A toy boat carries a solar panel on two 5 mm square posts. Each post passes through a bench only 1.5 mm thick and ends in the floor, 16.75 mm below the bench's top. I need a pad that reinforces the post where it leaves the bench.

The post rakes aft 4° and is already standing when the pad is slid down it onto the bench. Measured from the post's axis at the bench's top, the bench ends 12.7 mm aft and 6.5 mm forward. The hull's side is 7.3 mm outboard at its nearest, and a notch for the wires begins 7.5 mm inboard.

Children may lift the boat by the panel, which puts about 0.5 N sideways on each post, 100 mm above the bench. It gets wet and stands in the sun. Two per boat, 4,000 a year.

The post acts as a lever over the bench. With 0.5 N at the top and the foot held 16.75 mm below, the bench has to hold 0.5 x 116.75 / 16.75 = 3.5 N. Its own edge offers 5 x 1.5 mm to bear on. A 2.5 mm pad adds 5 x 2.5 mm and spreads the load over a broad glue face.

The pad is routed from spruce sheet, 16 x 14 mm. That uses most of the bench and still clears the hull's side and the wire notch. The post sits 2.4 mm forward of the pad's middle, because the bench has more room behind it.

The mortise is cut straight down, which a router does simply. It is 5.5 mm long and 5.3 mm wide: the extra length lets the raked post through, and epoxy fills the play. A 0.3 mm chamfer round its top gives the glue a place to gather.

CAD program (FreeCAD, mm):

```python
"""Post pad. The origin is the middle of its underside, X points forward and Z up; the post's axis meets the bench's top at x = POST_X - PAD_X = 2.5.

PAD_X and POST_X are measured forward from the foot of the boat's transom, BENCH_TOP up from the boat's underside.
"""

import FreeCAD as App
import Part
from FreeCAD import Vector
from math import radians, tan

STRIP = 2.5  # the pad's thickness
STICK = 5  # posts
CORNER_R = 0.8  # eased edges of the sticks, and routed inside corners
SEAT_PLAY = 0.3  # the post in its mortise; waterproof epoxy fills it
LEAD_IN = 0.3  # chamfer round the mortise's top
BENCH_TOP = 18
PAD_X, PAD_LENGTH, PAD_WIDTH = 8.5, 16, 14
POST_X = 11
CANOPY_RAKE = 4


def post_seats(low, high, places):
    """Upright seats for the raked canopy posts, between two heights."""
    rake = tan(radians(CANOPY_RAKE))
    height = high - low
    length = STICK + SEAT_PLAY + height * rake
    width = STICK + SEAT_PLAY
    shift = (BENCH_TOP - (low + high) / 2) * rake
    seats = []
    for x, y in places:
        seat = Part.makeBox(length, width, height, Vector(x + shift - length / 2, y - width / 2, 0))
        uprights = [e for e in seat.Edges if e.BoundBox.ZLength > height / 2]
        seats.append(seat.makeFillet(CORNER_R, uprights))
    return seats


def mouths(piece):
    """The edges round the seats and mortises in a flat piece's top."""
    top = max(piece.Faces, key=lambda face: face.CenterOfMass.z)
    return [edge for wire in top.Wires if not wire.isSame(top.OuterWire) for edge in wire.Edges]


pad = Part.makeBox(PAD_LENGTH, PAD_WIDTH, STRIP, Vector(-PAD_LENGTH / 2, -PAD_WIDTH / 2, 0))
pad = pad.cut(post_seats(BENCH_TOP, BENCH_TOP + STRIP, [(POST_X - PAD_X, 0)]))
pad = pad.makeChamfer(LEAD_IN, mouths(pad))

result = pad
Part.show(result)
```
